The vertical thruster of our cave ROV needs a support that stands on the frame's deck, a 6 mm plate of 316. Take the deck's top and the vehicle's centre line as datum.

The thruster sits in a plastic saddle whose flat back is 56 mm from the thruster's upright axis. Two M6 bolts hold the saddle, 53 mm either side of centre and 70 mm above the deck. Peak thrust is 150 N, up or down.

Just behind the support is the tether's socket, on the centre line and 28 mm above the deck. Its plug, 22 mm across, must be drawn forward through the support's place, and its lead stays there in use. Fresh water, 300 m. One piece.

One flat plate does it: 6 mm 316, laser-cut, 120 mm wide and 80 high, welded upright on the deck. The steel matches the deck for welding.

The thrust acts 59 mm from the middle of the plate's thickness, so it bends it with 150 x 59 = 8.9 N m. A slot 80 x 30 mm, centred 28 mm up, lets the 22 mm plug through with 4 mm above and below. It is also the weakest section: 40 mm of plate remain, with a modulus of 40 x 6² / 6 = 240 mm³, so the stress is 37 MPa.

The saddle's bolts go into M6 threads cut in the plate, one diameter deep, so no nuts have to be reached behind it. Prying about the top edge, 10 mm above them, loads each with about 420 N. The upper corners are rounded to 6 mm.

CAD program (OpenSCAD, mm):

```openscad
// Heave bracket. Stands on the deck and carries the heave thruster's saddle
//
// Drawn lying flat: x runs across from the centre line, y up from the deck's top, z through the plate toward the thruster.
// LOW_Z (the deck's top), SOCKET_Z, BRACKET_TOP and HEAVE_SADDLE_Z are heights over the underside of the vehicle's skids.

$fn = 96;

LOW_Z = 48;
PLATE_T = 6;
SOCKET_Z = 76;
BRACKET_TOP = 128;
HEAVE_SADDLE_Z = 118;
CLAMP_END = 7;
CAN_BOLTS = 53;
SIDES = [-1, 1];

CORNER_R = 6;
SLOT_L = 80;
SLOT_W = 30;
BOLT_D = 6;

half = CAN_BOLTS + CLAMP_END;
high = BRACKET_TOP - LOW_Z;

module outline() {
    hull() {
        translate([-half, 0])
            square([2 * half, high - CORNER_R]);
        for (s = SIDES)
            translate([s * (half - CORNER_R), high - CORNER_R])
                circle(r = CORNER_R);
    }
}

module slot(length, width) {
    hull()
        for (s = SIDES)
            translate([s * (length - width) / 2, 0])
                circle(d = width);
}

module bracket() {
    linear_extrude(PLATE_T)
        difference() {
            outline();
            translate([0, SOCKET_Z - LOW_Z])
                slot(SLOT_L, SLOT_W);
            for (s = SIDES)
                translate([s * CAN_BOLTS, HEAVE_SADDLE_Z - LOW_Z])
                    circle(d = BOLT_D);
        }
}

bracket();
```
